- One of two upright plates, 104 mm apart inside a hand-thrown camera drone, that join wings, battery and tail. One shape for both sides; 4,000 a year.
- Datum: x forward from the wing's leading edge, z up from the chin.
- Wing joiner, 11.9 mm, at (-80, 82): 44 N upward. Dowel, 6 mm, at (-190, 75). M4 wing screw at (-140, 80); the barrel of its nut, 5.3 mm, stands 1.9 mm out of the wing into the plate.
- Wing connector at (-44, 77): nose 24.4 x 10.4; M2 screws 46 apart, and heads of the mating half's screws 33 apart.
- Cross plates, 3 mm thick with 14 mm tabs. Level, mid-plane z = 31.5: x = -100, 22, 199, 309. Level, z = 102.5, fitted from above: x = 33. Upright, centred at z = 57: x = 85, -160, -270. Upright, z = 46.5: x = 180.2, 327.8.
- A rain cover's rear edge hooks on at (-122, 104).
- USB port in the body's right side, 14 mm, at (-2, 41); its socket's board, 11 mm wide, passes through the right plate.
- The body's floor lies at z = 27 from x = -63 to -133, where the plate stands on it, and rises to 43 at -280.

Everything that crosses the body meets this plate, so its holes must agree with each other more than it must be strong. A flat plate cut in one pass does that: 3 mm birch plywood, cut by laser, with no tooling and no left or right hand.

The joiner's 44 N bears on 12 × 3 mm, about 1.2 MPa, which is low for birch. The wood is therefore spent on bars between the holes, and six windows with 5 mm corners take out the rest.

Slots are 14.3 x 3.3 mm, so tabs drop in by hand and leave room for glue. The slot at z = 102.5 breaks through the top edge, which lets its plate come in last, from above. A small hook on the top edge catches the rain cover. The lower edge stands on the body's floor at z = 27 and climbs to 44 towards the rear, just clear of it. The connector's window has 0.3 mm of play all round, and 4.6 mm holes swallow the mating half's screw heads so that the wing closes flush.

The model, in CadQuery:

```python
"""Side frame, drawn flat: x as in the drone, y for its height z, and the thickness along z."""

import cadquery as cq

RIGHT, LEFT = -1, 1
SIDES = (RIGHT, LEFT)
PORT_X, PORT_Z, PORT_D = -2, 41, 14  # service port in the body's right side; the board of its USB-C socket, 11 wide, passes through the frame
SPAR_X = -80
SPAR_Z = 82
JOINER_D = 12
DOWEL_X = -190
DOWEL_Z = 75
DOWEL_D = 6
WING_SCREW_X = -140
WING_SCREW_Z = 80
POWER_WAY = -44
WAY_Z = 77
ROOT_SHROUD = (24.4, 10.4)
ROOT_PLUG_HOLES, ROOT_SOCKET_HOLES = 33, 46
PLY, PLAY = 3, 0.3
FLOOR_Z = 30
FRAME_FOOT = 27
SHELF_Z = 101
BATTERY_X = 254
BATTERY_LENGTH = 144
STOPS = (BATTERY_X - BATTERY_LENGTH / 2 - PLAY - PLY, BATTERY_X + BATTERY_LENGTH / 2 + PLAY)  # rear faces of the stops that take the pack in the throw and in a landing
STOP_SIDE = 27
FRAME_FRONT = BATTERY_X + BATTERY_LENGTH / 2 + 10
FRAME = ((FRAME_FRONT, FRAME_FOOT), (FRAME_FRONT, 60), (150, 64), (58, 104), (-150, 104), (-232, 78), (-280, 78), (-280, 44), (-120, FRAME_FOOT))
FRAME_WINDOWS = (((FRAME_FRONT - 20, 39), (FRAME_FRONT - 20, 52), (STOPS[0] + 13, 55), (STOPS[0] + 13, 39)), ((STOPS[0] - 10, 37), (STOPS[0] - 10, 55), (146, 56), (94, 78), (94, 37)),
                 ((76, 40), (76, 86), (56, 94), (-8, 94), (-8, 58), (14, 54), (14, 40)), ((-18, 39), (-18, 63), (-148, 63), (-148, 39)), ((-95, 73), (-95, 95), (-126, 95), (-126, 73)),
                 ((-170, 42), (-170, 66), (-215, 66), (-225, 68), (-260, 68), (-260, 51)))
FORMERS = (85, -160, -270)
TAB = 14
BOOM_Z = 57
FLOOR_TABS = (BATTERY_X - 55, BATTERY_X + 55)
TRAY_TABS = (-100, 22)
SHELF_TABS = (33,)
ROOF = (-122, 68)
ROOF_WALL = 0.5
ROOF_HOOK = ((-14, -1), (-9, 8), (7, 8), (7, 3.5), (-0.2, ROOF_WALL), (-0.2, -1))  # on each side frame, from the roof's rear edge
WING_NUT = (4, 5.3, 15, 6, 1.1, 2.8)


def outline(points, radius):
    return cq.Workplane("XY").polyline(points).close().extrude(PLY).edges("|Z").fillet(radius)


def root_connector_openings(own, other):
    """The connector's window, the holes for one half's screws, and room for the heads of the other half's."""
    length, width = (size + 2 * PLAY for size in ROOT_SHROUD)
    return (
        cq.Workplane("XY", origin=(POWER_WAY, WAY_Z, 0))
        .rect(length, width).extrude(PLY)
        .edges("|Z").fillet(1)
        .pushPoints([(way * own / 2, 0) for way in SIDES]).circle(2.2 / 2).extrude(PLY)
        .pushPoints([(way * other / 2, 0) for way in SIDES]).circle(4.6 / 2).extrude(PLY)
    )


hook = cq.Workplane("XY", origin=(ROOF[0], SHELF_Z + PLY, 0)).polyline(ROOF_HOOK).close().extrude(PLY)
frame = outline(FRAME, 4).union(hook)

for window in FRAME_WINDOWS:
    frame = frame.cut(outline(window, 5))

# The openings for tabs
flat_slots = [(x, FLOOR_Z + PLY / 2) for x in FLOOR_TABS + TRAY_TABS] + [(x, SHELF_Z + PLY / 2) for x in SHELF_TABS]
upright_slots = [(x, BOOM_Z) for x in FORMERS] + [(x + PLY / 2, FLOOR_Z + PLY + STOP_SIDE / 2) for x in STOPS]
slots = (
    cq.Workplane("XY")
    .pushPoints(flat_slots).rect(TAB + PLAY, PLY + PLAY).extrude(PLY)
    .pushPoints(upright_slots).rect(PLY + PLAY, TAB + PLAY).extrude(PLY)
)
frame = frame.cut(slots)

# Round holes, each as x, y and diameter
for x, y, d in ((SPAR_X, SPAR_Z, JOINER_D + 0.1), (DOWEL_X, DOWEL_Z, DOWEL_D + 0.2), (WING_SCREW_X, WING_SCREW_Z, WING_NUT[1] + 0.5), (PORT_X, PORT_Z, PORT_D + 1)):
    frame = frame.cut(cq.Workplane("XY").center(x, y).circle(d / 2).extrude(PLY))

frame = frame.cut(root_connector_openings(ROOT_SOCKET_HOLES, ROOT_PLUG_HOLES))

result = frame
```
